This small cap closes the arm side of a drone motor's rotating shaft and clamps its bearings' inner rings. It also carries the propeller's thrust. Measure from the arm's flat pad, toward the propeller.

- Pad: at 0, fixed. The cap turns at up to 4,320 rpm and must not touch it.
- Lower bearing: inner ring face at 2, 17 mm bore, 19.9 outside. The fixed shield begins at 20.1.
- Shaft: ends at 3.3, with a 7.5 mm bore and four M2.5 threads on a 12 mm circle. The cap must not seat on the shaft, or the rings would stay loose.
- Load: 2.4 kN of clamp force from the screws, plus 91 N.
- Exposed to dust and damp.
- One per motor, 1,500 a year.

There are only 2 mm between pad and bearing. The flange takes 1.5 of them, so the cap turns 0.5 clear, and the screw heads must be countersunk flush.

The screws pull at radius 6 while the ring pushes back outside 8.5, so the cap bends like a dished plate. Stainless 303 is 2.7 times as stiff as aluminium, stands up to damp, and turns well from bar. Two steps behind the flange add depth: a 16.94 mm pilot, 0.9 high, and a 7.2 mm boss that reaches 2.2 into the shaft. I estimate that it yields at 3.4 kN, so the margin over 2.4 kN is modest and needs a test.

The pilot also centres the cap in the bearing. It ends 0.4 short of the shaft, so all the clamp force goes into the rings. The flange is 19.6 across, inside the ring's 19.9 and clear of the shield. A 4 mm hole runs through the middle.

CAD program (CadQuery, mm):

```python
"""End cap. z = 0 is its outer face, 0.5 from the arm's pad, and z runs toward the propeller."""

import cadquery as cq

LEAD_IN = 0.3
EDGE_BREAK = 0.2
BEARING_BORE = 17
RING_FACE_D = 19.6  # the flange stays inside the inner ring's face
SHAFT_BORE = 7.5
CENTRE_HOLE = 4
CAP_T = 1.5
CAP_PILOT_D = BEARING_BORE - 0.06
CAP_PILOT_H = 0.9
CAP_BOSS_D = SHAFT_BORE - 0.3  # reaches into the shaft's bore, and stiffens the cap against the screws
CAP_H = 5
CAP_SCREWS = 4
CAP_PCD = 12
SCREW_CLEAR = 2.7
SCREW_HEAD_D = 5.6


def cap_profile():
    hole, r, pilot, boss, top, c = CENTRE_HOLE / 2, RING_FACE_D / 2, CAP_PILOT_D / 2, CAP_BOSS_D / 2, CAP_T + CAP_PILOT_H, LEAD_IN
    return [
        (hole, 0), (r - EDGE_BREAK, 0), (r, EDGE_BREAK), (r, CAP_T), (pilot, CAP_T), (pilot, top - c), (pilot - c, top),
        (boss, top), (boss, CAP_H - c), (boss - c, CAP_H), (hole, CAP_H),
    ]


cap = (
    cq.Workplane("XZ")
    .polyline(cap_profile())
    .close()
    .revolve(360, (0, 0), (0, 1))
    .faces("<Z")
    .workplane(origin=(0, 0, 0))
    .polarArray(CAP_PCD / 2, 0, 360, CAP_SCREWS)
    .cskHole(SCREW_CLEAR, SCREW_HEAD_D, 90)
)

result = cap
```
